- Cushion a drone motor and shield the arm's end from knocks. Fitted by hand from outside, without glue; 6,000 a year.
- Datum: motor axis at the arm's mid-thickness; u outward, v across, mm.
- The arm end is 6 mm thick, with R1.5 corners: (-17, -5.5), (-7.7, -9.1), (14, -12.4), (19.3, -9.5), (12.5, -3.3), (11.4, 5.3), (8.3, 9.3), (-7.7, 9.3), (-17, 5.5).
- The motor sits on top. Four M3 screws on a 16 mm circle, at 45° to u, come from below; their 5.7 mm heads must bear on the arm itself.
- The shaft end needs a 7 mm hole.
- A wire duct begins at u = -20.5.
- It must stay on with the motor removed.

The guard has to stretch on, stay on and damp the motor, so it is a moulded TPU sock. Two 1 mm skins enclose the 6 mm arm end. A wall of about 1.2 mm joins them round the outer part, and the side toward the body is open.

The wall ends in a bead at each side, with 18.8 mm between them. The arm's horn reaches v = -12.4, about 3 mm beyond the mouth, so the guard must stretch over it and then holds.

The top skin lies under the motor as its soft mount. The lower skin has 6.2 mm openings, so the screw heads bear on the arm and do not sink into TPU. A window along the horn lets the mould's core form the wall there, where the pocket is wider than its mouth.

The skins run inward to a tongue at u = -19, 1.5 mm short of the duct.

CAD program (CadQuery, mm):

```python
"""Motor guard. A sock for the front left and the rear right motor pad. Its top skin is the motor's soft mount."""

import math
import cadquery as cq

DRAFT = 1
SOFT_R = 0.6
ARM_T = 6
CORNER_R = 1.5
ARM_W = 11
PAD = [(-7.7, -9.1), (14, -12.4), (19.3, -9.5), (12.5, -3.3), (11.4, 5.3), (8.3, 9.3), (-7.7, 9.3)]
PAD_NECK = -17
MOTOR_PCD = 16  # the 16 x 16 M3 pattern of 22xx and 23xx motors
SOFT_WALL = 1.2
GUARD_SKIN = 1
GUARD_EDGE_R = 0.4
GUARD_MOUTH = -8.5  # the wall ends here, in a bead at each side
GUARD_ENTRY = (-9.5, PAD[-1][1])  # the straight way in between the beads; the horn, which is wider, keeps the guard on
GUARD_BEAD_D = 1.8
GUARD_TONGUE = (-19, 3.2)
GUARD_OPENING = 27  # clears the full width of the skins
GUARD_SHAFT_D, GUARD_SCREW_D = 7, 3
GUARD_HEAD_D = 6.2  # in the lower skin: the heads of the M3 motor screws bear on the arm itself
HORN_WINDOW = [(-5.7, -7.9), (19.3, -6.6)]  # inner edge of a window in the lower skin, for the core that forms the wall along the horn


def outline(points, radius, grow=0):
    """A polygon with round corners, grown evenly all round."""
    turn = sum(a[0] * b[1] - a[1] * b[0] for a, b in zip(points, points[1:] + points[:1]))
    points = points if turn > 0 else points[::-1]
    corners = []
    for a, b, c in zip(points[-1:] + points, points, points[1:] + points[:1]):
        u, v = (cq.Vector(b) - cq.Vector(a)).normalized(), (cq.Vector(c) - cq.Vector(b)).normalized()
        if u.cross(v).Length > 1e-6:
            corner = cq.Vector(b) + (u + v).cross(cq.Vector(0, 0, 1)) * (grow / (1 + u.dot(v)))
            corners.append((corner.x, corner.y))
    return cq.Sketch().polygon(corners + corners[:1]).vertices().fillet(radius)


MOTOR_SCREWS = [(MOTOR_PCD / 2 * math.cos(math.radians(a)), MOTOR_PCD / 2 * math.sin(math.radians(a))) for a in range(45, 360, 90)]


def guard_room(depth, both=False):
    """What lies between a guard's two skins: the motor pad, and the open mouth toward the body."""
    low, high = GUARD_ENTRY
    pad = (
        cq.Workplane("XY")
        .placeSketch(outline([(PAD_NECK, -ARM_W / 2), *PAD, (PAD_NECK, ARM_W / 2)], CORNER_R))
        .extrude(depth, both=both)
    )
    entry = (
        cq.Workplane("XY")
        .moveTo(GUARD_MOUTH / 2, (low + high) / 2)
        .rect(-GUARD_MOUTH, high - low)
        .extrude(depth, both=both)
    )
    mouth = (
        cq.Workplane("XY")
        .moveTo(GUARD_MOUTH + PAD_NECK, 0)
        .rect(-2 * PAD_NECK, GUARD_OPENING)
        .extrude(depth, both=both)
    )
    return pad.union(entry).union(mouth)


def horn_window(depth):
    """The part of the pocket that is wider than the guard's mouth. The lower skin is open there."""
    start, tip = HORN_WINDOW
    window = (
        cq.Workplane("XY")
        .polyline([start, tip, (tip[0], -GUARD_OPENING), (start[0], -GUARD_OPENING)])
        .close()
        .extrude(depth)
    )
    return guard_room(depth).intersect(window)


tip, tongue = GUARD_TONGUE[0] + SOFT_WALL, GUARD_TONGUE[1] - SOFT_WALL / 2
half, r = ARM_T / 2 + GUARD_SKIN, GUARD_BEAD_D / 2

beads = (
    cq.Workplane("XY")
    .pushPoints([(PAD[0][0], GUARD_ENTRY[0] - SOFT_R), (PAD[-1][0], GUARD_ENTRY[1] + SOFT_R)])
    .circle(r)
    .extrude(half - GUARD_EDGE_R, taper=DRAFT)
)
shaft = cq.Workplane("XY").circle(GUARD_SHAFT_D / 2).extrude(2 * half, both=True)
screws = cq.Workplane("XY").pushPoints(MOTOR_SCREWS).circle(GUARD_SCREW_D / 2).extrude(2 * half, both=True)
heads = cq.Workplane("XY").pushPoints(MOTOR_SCREWS).circle(GUARD_HEAD_D / 2).extrude(-half)

guard = (
    cq.Workplane("XY")
    .placeSketch(outline([(tip, -tongue), *PAD, (tip, tongue)], CORNER_R + SOFT_WALL / 2, SOFT_WALL))
    .extrude(half, taper=DRAFT)
    .faces(">Z")
    .edges()
    .fillet(GUARD_EDGE_R)
    .union(beads)
    .mirror("XY", union=True)
    .cut(guard_room(ARM_T / 2, both=True))
    .cut(shaft)
    .cut(screws)
    .cut(horn_window(-half))
    .cut(heads)
)

result = guard
```
